- Hand lever of a DN50 valve. Datum: stem axis and the stem's shoulder.
- Stem head: 14.23 mm, 9.47 mm across flats, 27.5 mm high; no play wanted.
- Trigger: turns on a 5.97 mm cross pin 88 mm out and 15 mm up, which the lever holds by a knurl at one end, 6.08 mm across and 5 mm long; its lug is 17 mm wide. It must stop after 14.5°.
- Padlock: 6 mm shackle through the trigger's 7 mm eye, 54 mm beyond the pin and 19.7 mm below it at rest. It must block the trigger before 11.7°.
- Spring: 17 mm outside, 13.4 mm inside, its upper end 127 mm out and 24.5 mm up.
- Screw heads on the valve stand 5 mm above the datum, 22 to 32 mm from the axis.
- Turning torque 15 N m with at most 80 N at mid-grip; misuse 250 N there, sideways or down.
- Reach at most 300 mm. Outdoors. 4,000 a year.

At 80 N the hand must be at least 188 mm out. The grip runs from 169 to 265 mm, so its middle at 217 mm needs 69 N.

Ductile iron, sand cast, forms hub, channel and grip in one piece. The channel has walls of 4 to 5 mm and houses the spring and the trigger's lug. Pressing down with 250 N bends it to about 70 MPa near the hub. The grip is an open loop.

The underside steps up 10 mm beyond the hub to pass the screw heads. Lobes on the lower edges stop the trigger. They also stand about 7 mm above the shackle, which therefore meets them after roughly 7.5°.

The socket is broached right through, and an M8 set screw in the hub's side takes up its play. Pads inside the cheeks are milled to a 17.4 mm gap, and a spigot centres the spring. Epoxy powder covers the outside.

The model, in FreeCAD:

```python
"""Lever."""

import math
import FreeCAD as App
import Part
from FreeCAD import Vector

draft_angle = 1.2
stock = 2  # on the machined faces of sand castings
head_d, head_af = 14.29, 9.53  # 9/16 x 3/8 inch drive that belongs to the 3 1/4 inch actuator pattern
lever_l, lever_w, lever_h, lever_parting = 265, 29, 29, 24.5
lever_nose, hub_x, arm_z, grip_z, grip_x = 20.5, 12, 10, 16.5, 169
taper_x, waist_w, end_w = 130, 25, 27  # the channel narrows to a crease, from which the grip widens
lever_wall, roof_z = 4.5, lever_parting
bridge_x, bridge_t, bridge_z = 60, 6, 12.2  # meets the trigger's heel when the handle is off the valve
channel_x, loop_x = 16, 176
pivot_x = 88
pivot_z = 15
pin_hole = 6
pin_mouth = 7.8
cheek_gap, cheek_pad_r, cheek_pad_z = 17.4, 14, 24  # milled pads that guide the trigger's lug
lobe_z = 5.6
stop_x, stop_z = (134, 140.5, 153.5), 4.9  # lobes that stop the trigger, or a padlock in its eye after half the squeeze
set_z = 18
set_d = 8
fit_stock = 1.5
spring_x = 39
peg_d, peg_h = 11, 5


def rounded(corners, inset=0):
    """An outline through counterclockwise corners (u, v) or (u, v, radius), moved inwards by inset."""
    points = [Vector(c[0], c[1], 0) for c in corners]
    bends = []
    for i, corner in enumerate(corners):
        back = (points[i - 1] - points[i]).normalize()
        ahead = (points[(i + 1) % len(points)] - points[i]).normalize()
        middle = (back + ahead).normalize()
        half = back.getAngle(ahead) / 2
        shift = inset if ahead.cross(back).z > 0 else -inset
        tip = points[i] + middle * (shift / math.sin(half))
        if len(corner) == 3:
            radius = corner[2] - shift
            reach = radius / math.tan(half)
            bends.append([tip + back * reach, tip + middle * (radius / math.sin(half) - radius), tip + ahead * reach])
        else:
            bends.append([tip])

    edges = []
    for i, bend in enumerate(bends):
        if len(bend) == 3:
            edges.append(Part.Arc(*bend).toShape())
        edges.append(Part.LineSegment(bend[-1], bends[(i + 1) % len(bends)][0]).toShape())
    return Part.Wire(edges)


def upright(corners):
    """A face in the XZ plane from corners (x, z, ...)."""
    return Part.Face(rounded(corners).rotated(Vector(0, 0, 0), Vector(1, 0, 0), 90))


def both_sides(half):
    """The mirror images in v of corners (u, v, ...), followed by the corners in reverse."""
    return [*((u, -v, *rest) for u, v, *rest in half), *reversed(half)]


def drafted(corners, z, depth, angle):
    """A solid from an outline at height z, narrowing by angle over a depth up or down."""
    start = rounded(corners)
    end = rounded(corners, abs(depth) * math.tan(math.radians(angle)))
    sections = [start.translated(Vector(0, 0, z)), end.translated(Vector(0, 0, z + depth))]
    return Part.makeLoft(sections, True, True)


def lever_plan(front, wall=0, end=0):
    """The lever's outline at the parting, from the corners in front to the end of the grip, less a wall."""
    rest = [(taper_x, lever_w / 2 - wall, 100), (grip_x, waist_w / 2 - wall, 30), (lever_l - end, end_w / 2 - wall, 9 - wall)]
    return both_sides([*front, *(corner for corner in rest if corner[0] > front[-1][0])])


def edges_at(shape, z):
    """The edges that lie level at height z."""
    return [e for e in shape.Edges if abs(e.CenterOfMass.z - z) < 0.001]


def underside_rim(edge):
    """Whether an edge lies between the underside and the lever's sides or ends."""
    center = edge.CenterOfMass
    across = abs(center.y) < 1 and 0 < center.x < lever_l - 5
    return edge.BoundBox.ZMax < lever_parting - 1 and not across


def lever_casting():
    side, wall = lever_w / 2, lever_wall + 0.5
    plan = lever_plan([(-lever_nose, 7, 5), (-11, side, 6)])
    lever = drafted(plan, lever_parting, lever_h - lever_parting, draft_angle).fuse(
        drafted(plan, lever_parting, -lever_h, draft_angle)
    )
    lever = lever.makeFillet(2, edges_at(lever, lever_h))

    underside = upright([
        (-30, -stock), (hub_x - 0.5, -stock, 2), (hub_x, arm_z, 2), (pivot_x - 14, arm_z, 10), (pivot_x, lobe_z, 18),
        (pivot_x + 13, arm_z, 10), (stop_x[0], arm_z, 6), (stop_x[1], stop_z, 6), (stop_x[2], stop_z, 6),
        (grip_x, grip_z, 10), (lever_l + 5, grip_z), (lever_l + 5, -10), (-30, -10),
    ])
    lever = lever.cut(underside.translated(Vector(0, -lever_w, 0)).extrude(Vector(0, 2 * lever_w, 0)))
    lever = lever.makeFillet(1.2, [e for e in lever.Edges if underside_rim(e)])

    bridge = both_sides([(bridge_x - bridge_t / 2, side), (bridge_x + bridge_t / 2, side)])
    # counterclockwise from the near side
    channel = drafted(lever_plan([(channel_x, side - wall, 5)], wall, wall + 0.5), roof_z, -roof_z, -draft_angle)
    channel = channel.cut(drafted(bridge, bridge_z, lever_h, -draft_angle))
    channel = channel.makeFillet(1, edges_at(channel, roof_z))
    pad_y = cheek_gap / 2 - fit_stock + cheek_pad_r
    for y in (-pad_y, pad_y):  # leaves a pad inside each cheek
        channel = channel.cut(
            Part.makeCone(cheek_pad_r - 0.4, cheek_pad_r + 0.4, 2 * pivot_z + 2, Vector(pivot_x, y, -1))
        )
    lever = lever.cut(channel)

    # the grip is an open loop
    loop = lever_plan([(loop_x, waist_w / 2 - wall - 1, 4)], wall + 1, wall + 1.5)
    lever = lever.cut(drafted(loop, lever_parting, lever_h, -3))

    peg = upright([
        (0, -peg_h), (peg_d / 2 - 0.5, -peg_h, 1.5), (peg_d / 2, 0, 1.2), (peg_d / 2 + 2, 0), (peg_d / 2 + 2, 1), (0, 1),
    ])
    peg = peg.revolve(Vector(0, 0, 0), Vector(0, 0, 1), 360)
    return lever.fuse(peg.translated(Vector(pivot_x + spring_x, 0, roof_z))).removeSplitter()


def double_d(d, across, height):
    flats = Part.makeBox(d + 1, across, 2 * height, Vector(-(d + 1) / 2, -across / 2, -height))
    return Part.makeCylinder(d / 2, height).common(flats)


def make_lever():
    pin = Vector(pivot_x, -lever_w / 2, pivot_z)
    return (
        lever_casting()
        .cut(Part.makeBox(3 * lever_l, 3 * lever_w, lever_h, Vector(-1.5 * lever_l, -1.5 * lever_w, -lever_h)))
        .cut(double_d(head_d, head_af, lever_h))
        .cut(Part.makeBox(
            2 * cheek_pad_r, cheek_gap, lever_h, Vector(pivot_x - cheek_pad_r, -cheek_gap / 2, cheek_pad_z - lever_h)
        ))
        .cut(Part.makeCylinder(set_d / 2, lever_w, Vector(0, 0, set_z), Vector(0, -1, 0)))
        .cut(Part.makeCylinder(pin_hole / 2, 2 * lever_w, pin, Vector(0, 1, 0)))
        .cut(Part.makeCone(pin_mouth / 2, 0, pin_mouth / 2, pin, Vector(0, 1, 0)))
    )


result = make_lever()
Part.show(result)
```
